For standing safely, a prosthetic knee can be locked straight or bent by 10° or 20°. A sprung pawl on the shin drops into a toothed piece on the thigh side; please design the toothed piece.

Polar datum: the knee axis, angles from forward, so −90° points down. The pawl is 8 mm wide, turns on a pin 34 mm forward of the axis and 31 mm below it, and bears at −76° with the knee straight; the other positions follow at −86° and −96°. When lifted, its nose clears everything within R39.9. The shin's room ends at R40.

The piece sits in an 8.1 mm slot under the knee's housing, whose roof is flat, 29 mm below the axis. Three hardened 3 mm dowels cross the slot on R34.1 at −97°, −83° and −69°. The slot is open from −104° to −62°.

The lock must hold 190 Nm without relying on friction. Water, sand and salt get in. Yearly need: 1,000.

At about 38 mm from the axis, 190 Nm is 5 kN on one tooth. That and the grit call for a hard, rust-resisting steel: 420, milled soft and hardened to 50 HRC.

Teeth rise from R37 to R39.4, which leaves 0.5 mm under the lifted pawl. Each face is hooked by 6°, so that its push passes about 2 mm above the pawl's pin: load draws the pawl in and holding does not depend on friction. Behind a 1.5° land the tooth slopes down to the next gullet, which gives it a broad base. Gullets have a 1.05 mm radius against cracks, and the two between teeth have their corners drawn 0.5 mm deeper, so that the rounded floor, at R37.1, clears the pawl's nose.

The body is 8 mm wide, with a flat back 0.1 mm under the slot's roof. Holes of 3.1 mm let the hardened piece go over its dowels in spite of small distortion. The dowels take 190 / 0.0341 = 5.6 kN, or 131 MPa in double shear if all three share it evenly. In such loose holes one may take nearly all of it, or 394 MPa; hardened steel shears at some 900 MPa, so it holds.

The part in CadQuery (millimetres):

```python
"""Ratchet."""

import math
import cadquery as cq

KEEL_FROM = -104
KEEL_TO = -62
LOCK_W, RATCHET_ROOT, RATCHET_TIP, FIRST_TOOTH, TOOTH_STEP, TOOTH_LAND, GULLET_R = 8, 37, 39.4, -76, 10, 1.5, 1.05
TOOTH_HOOK, GULLET_SINK = 6, 0.5  # teeth and pawl are hooked, so that the load draws the pawl in; the gullets between the teeth clear its nose
RATCHET_PIN_R, RATCHET_PINS, RATCHET_BACK_Z, RATCHET_PLAY = 34.1, (-97, -83, -69), -29, 0.1


def polar(r, angle):
    return r * math.cos(math.radians(angle)), r * math.sin(math.radians(angle))


def on_back(angle):
    """Where the ray at this angle meets the ratchet's back."""
    z = RATCHET_BACK_Z - RATCHET_PLAY
    return z / math.tan(math.radians(angle)), z


teeth, gullets = [], []
for k in range(3):
    face = FIRST_TOOTH - k * TOOTH_STEP
    tip = polar(RATCHET_TIP, face)
    hook = polar(RATCHET_TIP - RATCHET_ROOT + GULLET_SINK * bool(k), face + TOOTH_HOOK)
    root = (tip[0] - hook[0], tip[1] - hook[1])
    gullets.append(root)
    teeth += [root, tip, polar(RATCHET_TIP, face - TOOTH_LAND)]

part = (
    cq.Workplane("XZ", origin=(0, LOCK_W / 2, 0))
    .polyline([on_back(KEEL_TO), polar(RATCHET_ROOT, KEEL_TO), *teeth, polar(RATCHET_ROOT, KEEL_FROM), on_back(KEEL_FROM)])
    .close()
    .pushPoints([polar(RATCHET_PIN_R, a) for a in RATCHET_PINS])
    .circle(3.1 / 2)
    .extrude(LOCK_W)
)
for x, z in gullets:
    part = part.edges(cq.selectors.NearestToPointSelector((x, 0, z))).fillet(GULLET_R)

result = part
```
